- Joins one end of a relay coil's wire to a circuit board, and helps to stand the relay on that board.
- Heights are from the board's top face.
- Board: 1.6 mm thick, with a 1.25 mm plated hole. An earthed metal wall lies 2.5 mm below its underside.
- Bobbin: glass-filled plastic. A boss ends at height 2.5, with a blind hole 0.99 mm wide and 2.2 mm deep, open downward.
- Wire: 0.1 mm enamelled copper, wrapped between heights 0.6 and 1.4, then dip soldered. The joint must stay clear of the board.
- Current: about 0.05 A.
- The pin must stay put while the coil is wound, and under vehicle vibration at -40 to +85 °C.
- Each unit has four, which makes 200,000 a year.

This small pin has three zones: a grip in the bobbin, a free length for the wire and a leg in the board. One 1 mm wire serves all three, 7 mm long in all.

The top 2.2 mm is knurled and pressed into the boss, so the pin holds before any solder is there. Below the boss, 2.1 mm stays free for the wrapped wire.

A collar, 1.6 mm wide and 0.4 mm thick, stands on the board. It is wider than the 1.25 mm hole, so the pin cannot sink in and bring the wrapped joint down to the board. The leg is 2.3 mm long. It stands out 0.7 mm below the board for the solder and leaves 1.8 mm to the earthed wall.

Both ends have a 0.2 mm chamfer to find their holes.

Upsetting the collar on brass wire wastes no metal, which suits 200,000 a year. Tin over the brass takes solder at the wire and at the board.

The part in CadQuery (millimetres):

```python
"""Coil pin."""

import cadquery as cq

LEG_L = 2.3
YOKE_SEAT = 4.3
POST_D = 1
POST_GRIP = 2.2
BOSS_L = 1.8
POST_COLLAR_D = 1.6
POST_COLLAR_T = 0.4
POST_POINT = 0.2
POST_TOP = YOKE_SEAT - BOSS_L + POST_GRIP

pin = (
    cq.Workplane("XY")
    .workplane(offset=-LEG_L)
    .circle(POST_D / 2)
    .extrude(LEG_L + POST_TOP)
    .faces("|Z")
    .edges()
    .chamfer(POST_POINT)
)
collar = cq.Workplane("XY").circle(POST_COLLAR_D / 2).extrude(POST_COLLAR_T)

result = pin.union(collar)
```
